Two of these arms carry the 0.33 kg lid of a pool robot, so 100,000 are needed a year. From the hinge axis, a 4 mm steel pin, the lid's flat seat lies 3 mm higher, with 2.9 mm screws 44 and 60 mm ahead; the arm must reach it through a slot in the deck's front wall, 13.6 mm wide at its top edge, which lies about 6.5 mm above the axis and 27.0 mm ahead of it. The lid swings up by 100°, where the arm itself has to stop against that top edge, and someone may then push the lid's front edge, 330 mm from the axis, with 10 N, in chlorinated water and sun.

A straight arm would foul the deck, so this one is a goose-neck: a spoke runs down from the pin, then an arc of 32 mm radius, centred on the pin, leads forward to the foot. As the lid opens, the arc slides through the slot along its own line. At 100° the spoke lies in the slot and meets its top edge.

The push gives each arm 10 × 330 / 2 = 1,650 N mm. The neck is 8 mm deep and 12 wide, pocketed from both sides to a 2.8 mm web. Its section modulus is about 122 mm³, so it sees 13.5 MPa, which suits glass-filled PBT.

The mould parts in the arm's middle plane, so both pockets lie open to the draw. Without draft, though, their 4.6 mm deep walls and the arm's outer edges would scuff or stick, so both lean 0.5° from the middle plane outward, some 0.05 mm at the arm's sides. The lid's seat leans too, but by less than 0.03 mm within 3 mm of its screws' centres. One slide forms the channel under the foot, 6.2 mm wide, which takes the screw heads.

CAD program (FreeCAD, mm):

```python
"""Hinge arm."""

import math
import FreeCAD as App
import Part
from FreeCAD import Vector

WALL = 2.8
HINGE_Y = 124
HINGE_Z = 187
LID_SWING = 100
NECK_R, NECK_W, NECK_T, FOOT_Y, FOOT_Z, FOOT_HOLES = 32, 8, 12, 72, 190, 8
SMALL = 2.9  # thread-forming screws
CLEAR = {SMALL: 3.2}

XY = App.Placement()
YZ = App.Placement(Vector(0, 0, 0), App.Rotation(Vector(1, 1, 1), 120))


def tan(degrees):
    return math.tan(math.radians(degrees))


def polar(r, degrees, centre=(0, 0)):
    return centre[0] + r * math.cos(math.radians(degrees)), centre[1] + r * math.sin(math.radians(degrees))


def rect(x0, x1, y0, y1):
    return [(x0, y0), (x1, y0), (x1, y1), (x0, y1)]


def outline(points, z, grow=0):
    """A closed wire at z through counterclockwise corners (x, y), grown outward all round."""
    corners = []
    for before, here, after in zip([points[-1], *points], points, [*points[1:], points[0]]):
        at = Vector(*here, z)
        a = (at - Vector(*before, z)).normalize()
        b = (Vector(*after, z) - at).normalize()
        corners.append(at + Vector(a.y + b.y, -a.x - b.x, 0) * (grow / (1 + a.dot(b))))
    return Part.makePolygon([*corners, corners[0]])


def prism(points, z0, z1, draft, on=XY):
    """An outline at z0, drawn to z1; it narrows on the way by the draft, or widens if that is negative."""
    wires = [outline(points, z0), outline(points, z1, -abs(z1 - z0) * tan(draft))]
    return Part.makeLoft(wires, True, True).transformed(on.toMatrix())


def across(points, x0, x1, draft):
    """A side view (y, z), drawn along x."""
    return prism(points, x0, x1, draft, YZ)


def both_sides(shape):
    return [shape, shape.mirror(Vector(0, 0, 0), Vector(1, 0, 0))]


def foot_channel(low):
    """Takes the heads of the two screws."""
    foot, top = FOOT_Y - HINGE_Y, FOOT_Z - HINGE_Z
    channel = prism(rect(-3.1, 3.1, foot - FOOT_HOLES - 6, foot + FOOT_HOLES + 3.1), top - WALL, low, -0.5)
    holes = [Part.makeCylinder(CLEAR[SMALL] / 2, WALL, Vector(0, foot + k * FOOT_HOLES, top - WALL)) for k in (1, -1)]
    return channel.fuse(holes)


spoke, half, top, foot = 175 + LID_SWING, NECK_T / 2, FOOT_Z - HINGE_Z, FOOT_Y - HINGE_Y


def neck(x, w):
    """The outline at x of the spoke and the arc round the hinge, w to each side of their centre line."""
    def at(r, degrees, centre=(0, 0)):
        return Vector(x, *polar(r, degrees, centre))

    corner, end = polar(NECK_R, spoke), (-NECK_R, 0)
    inner, outer = NECK_R - w, NECK_R + w
    bend = spoke - math.degrees(math.asin(w / inner))  # where the inner arc meets the spoke
    edges = [
        Part.Arc(at(w, spoke - 90), at(w, spoke + 180), at(w, spoke + 90)),
        Part.LineSegment(at(w, spoke + 90), at(w, spoke + 90, corner)),
        Part.Arc(at(w, spoke + 90, corner), at(w, spoke + 45, corner), at(outer, spoke)),
        Part.Arc(at(outer, spoke), at(outer, 225), at(outer, 180)),
        Part.Arc(at(outer, 180), at(w, 90, end), at(inner, 180)),
        Part.Arc(at(inner, 180), at(inner, 225), at(inner, bend)),
        Part.LineSegment(at(inner, bend), at(w, spoke - 90)),
    ]
    return Part.Wire([e.toShape() for e in edges])


def band(width, x0, x1, draft):
    return Part.makeLoft([neck(x, width / 2 - (x - x0) * tan(draft)) for x in (x0, x1)], True, True)


# The mould parts at x = 0: the outer edges narrow from there by 0.5 degrees, and the pockets widen
shoe = [(foot - FOOT_HOLES - 4, top), (foot - FOOT_HOLES - 4, top - 4), (-NECK_R + 2, -12), (-NECK_R + 2, top)]
side = band(NECK_W, 0, half, 0.5).fuse(across(shoe, 0, half, 0.5))
pocket = band(NECK_W - 5.4, 1.4, half, -0.5).fuse(
    across([(-NECK_R - 6.2, 0.4), (-NECK_R - 6.2, -7), (-NECK_R + 0.6, -8.4), (-NECK_R + 0.6, 0.4)], 1.4, half, -0.5))

# The seams of the bosses are turned into the wall of the neck
seam = spoke + 30
boss = Part.makeCone(5, 5 - half * tan(0.5), half)
boss.rotate(Vector(0, 0, 0), Vector(0, 0, 1), seam)
boss = boss.transformed(YZ.toMatrix())
bosses = [boss, boss.rotated(Vector(0, 0, 0), Vector(0, *polar(1, seam)), 180)]

left, right = both_sides(side)
arm = left.fuse(right).removeSplitter()
arm = arm.cut(both_sides(pocket))
arm = arm.fuse(bosses).removeSplitter()
arm = arm.cut([Part.makeCylinder(4.25 / 2, 18, Vector(-9, 0, 0), Vector(1, 0, 0)), foot_channel(-13)])

result = arm.removeSplitter()
Part.show(result)
```
